- Joins the two ends of a lampshade's cloth wall, which meet edge to edge.
- The wall is a cone 285 mm high and 0.5 mm thick, with an inside radius of 232 mm at the foot and 133 mm at the top.
- The seam runs straight up the cone, with a gap of about 0.4 mm at the foot.
- Bindings cover the lowest 7.5 mm and the top 3.5 mm of the wall's height and should lie on a single thickness of cloth.
- Load: only the wall's tendency to spring open.
- Seen from outside, and lit from behind by an 8 W bulb.
- 100 a year.

Anything across the seam shows as a darker line when the lamp is lit, so the strip should be narrow and match the wall. It is cut from the same 0.5 mm cloth and glued on the outside.

It spans 3 degrees of the cone. That makes it 12 mm wide at the foot and 7 mm at the top, with about 6 and 3.5 mm of glued lap on each side of the joint. Its edges then run straight up the slope of the shade, as the seam does, which parallel edges would not do.

It stops where the bindings begin, 7.5 mm above the lower edge and 3.5 mm below the upper one, which makes it 290 mm long up the slope. The bindings so lie flat all the way round and hold the last few millimetres of the seam themselves.

The model, in CadQuery:

```python
"""Seam tape."""

from math import atan, cos, degrees, radians, sin, tan
import cadquery as cq

SHADE_H = 285
SHADE_D = 464
SHADE_TOP_D = 266
CLOTH = 0.5
SEAM_ANGLE = 3
TRIM_LOW, TRIM_TOP = 7.5, 3.5  # the heights that the bindings cover at the foot and the top
SLOPE = degrees(atan((SHADE_D - SHADE_TOP_D) / 2 / SHADE_H))


def shade_r(height):
    """Radius of the cover's inside."""
    return SHADE_D / 2 - height * tan(radians(SLOPE))


def cloth_section(low, high, layer):
    """Radius and height of the inside's two edges; layer 0 is the cover, 1 lies on it."""
    out, up = layer * CLOTH * cos(radians(SLOPE)), layer * CLOTH * sin(radians(SLOPE))
    return [(shade_r(z) + out, z + up) for z in (low, high)]


low = TRIM_LOW
high = SHADE_H - TRIM_TOP
layer = 1
angle = SEAM_ANGLE

strip = (
    cq.Workplane("XZ")
    .polyline(cloth_section(low, high, layer) + cloth_section(low, high, layer + 1)[::-1])
    .close()
    .revolve(angle, (0, 0, 0), (0, 1, 0))
    .rotate((0, 0, 0), (0, 0, 1), 180 - angle / 2)
)

result = strip
```
